Please design the clockwise propeller, seen from above, for a 7-inch quadcopter. It must lift 25 N at 21,500 rpm, with 0.31 N m available at the shaft.

It sits on a flat 14 mm seat on top of the motor. A 5 mm shaft rises 13.9 mm above that seat, and an M5 lock nut, 6.4 mm high with an 11.8 mm flange, clamps the hub. Outside the seat the motor's top slopes down to 33.4 mm across; stay clear of it. The next rotor's axis is 190 mm away and carries the same diameter.

Pilots break propellers often, so it must be cheap to replace, and it should bend before it shatters. 40,000 a year go on new craft.

Lift decides the blade count. For 25 N, three blades about 14 mm in mean chord, weighted toward the tips, need a mean lift coefficient near 0.8; two would need 1.2, close to stall. The blade angle falls from 23.5° at 21 mm radius to about 10° at the tip, a pitch of roughly 100 mm over the outer half. The tips sweep 179 mm, leaving 11 mm to the next rotor.

Polycarbonate is tough and moulds in one shot. A blade of about 2.1 g pulls outward with 0.0021 × 2,251² × 0.042 = 450 N. The root is therefore thick right to its edges and joins the hub with a 0.7 mm blend. I estimate 40 MPa there, to be proved by a spin test.

The hub is 7 mm high, so the nut still gets its full thread, and it tapers 1.2° for release. The bore is reamed to 5.03 mm to run true, with a small lead-in below. Six small blind pockets open in the hub's top.

The part in CadQuery (millimetres):

```python
"""Propeller CW."""

import math
import cadquery as cq

HUB_D, HUB_H, HUB_BORE, HUB_POCKET, HUB_POCKET_AT, HUB_POCKET_DEPTH = 13.8, 7, 5.03, 1.8, 4.7, 4.5  # the bore is reamed
HUB_DRAFT, HUB_MOUTH = 1.2, 0.4
BLADES, BLADE_CAMBER, ROOT_BLEND = 3, 0.035, 0.7
BLADE = [(3.6, -3.9, 4.6, 3.5, 6, 4.4, 3.8), (8, -4.2, 5.8, 3.6, 13, 3.8, 2.8), (14, -6, 8.2, 3.9, 21, 2.8, 1.3), (21, -7.6, 10, 4.3, 23.5, 2.2, 0.7),
         (30, -8.3, 11.4, 4.7, 22.5, 1.9, 0.6), (40, -8.1, 11.6, 4.4, 20, 1.7, 0.6), (55, -7.3, 10.5, 3.8, 16, 1.5, 0.6),
         (70, -6.1, 8.4, 3.6, 13, 1.4, 0.6), (79, -5.4, 6.7, 3.6, 11.6, 1.3, 0.6), (85, -4.9, 5.3, 3.6, 10.8, 1.2, 0.6), (88, -4.6, 3.9, 3.6, 10.4, 1.15, 0.6),
         (89.5, -4.1, 1.6, 3.5, 10.3, 1.1, 0.6)]


def blade_point(row, t, lift, sense):
    """A point of a blade section, t from trailing (0) to leading edge (1); lift 1 is the upper face, -1 the lower, 0 the camber line."""
    radius, trailing, leading, height, angle, thick, edge = row
    chord = leading - trailing
    swell = max(6.75 * t * t * (1 - t), 0) ** 0.7  # thickest a third behind the leading edge
    camber = height + (t - 0.5) * chord * math.tan(math.radians(angle)) + BLADE_CAMBER * chord * 4 * t * (1 - t)
    return cq.Vector(radius, sense * (trailing + t * chord), camber + lift * (edge + (thick - edge) * swell) / 2)


CHORD_STEPS = (0, 0.15, 0.35, 0.55, 0.72, 0.85, 0.95, 1)


def blade_section(row, sense):
    upper, lower = ([blade_point(row, t, lift, sense) for t in CHORD_STEPS] for lift in (1, -1))
    curve = lambda points: cq.Edge.makeSpline(points, parameters=list(CHORD_STEPS))
    return cq.Wire.assembleEdges(
        [curve(upper), cq.Edge.makeLine(upper[-1], lower[-1]), curve(lower), cq.Edge.makeLine(lower[0], upper[0])]
    )


def propeller(sense):
    blade = cq.Workplane(obj=cq.Solid.makeLoft([blade_section(row, sense) for row in BLADE]))
    hub = cq.Solid.makeCone(HUB_D / 2, HUB_D / 2 - HUB_H * math.tan(math.radians(HUB_DRAFT)), HUB_H)
    prop = cq.Workplane(obj=hub).rotate((0, 0, 0), (0, 0, 1), 180 / BLADES)
    for i in range(BLADES):
        prop = prop.union(blade.rotate((0, 0, 0), (0, 0, 1), i * 360 / BLADES))

    # blade roots, on the side of the hub
    roots = cq.selectors.BoxSelector((-HUB_D, -HUB_D, 0.1), (HUB_D, HUB_D, HUB_H - 0.1), boundingbox=True)
    prop = prop.edges(roots).fillet(ROOT_BLEND)

    bore = cq.Workplane("XY").circle(HUB_BORE / 2).extrude(HUB_H)
    mouth = cq.Workplane(obj=cq.Solid.makeCone(HUB_BORE / 2 + HUB_MOUTH, HUB_BORE / 2, HUB_MOUTH))
    pocket = cq.Solid.makeCone(HUB_POCKET / 2 - 0.08, HUB_POCKET / 2, HUB_POCKET_DEPTH, pnt=cq.Vector(0, 0, -HUB_POCKET_DEPTH))
    pockets = (
        cq.Workplane("XY", origin=(0, 0, HUB_H))
        .polarArray(HUB_POCKET_AT, 45 * sense, 360, 2 * BLADES)
        .eachpoint(lambda loc: pocket.moved(loc), useLocalCoordinates=True)
    )
    return prop.cut(bore).cut(mouth).cut(pockets)


result = propeller(-1)
```
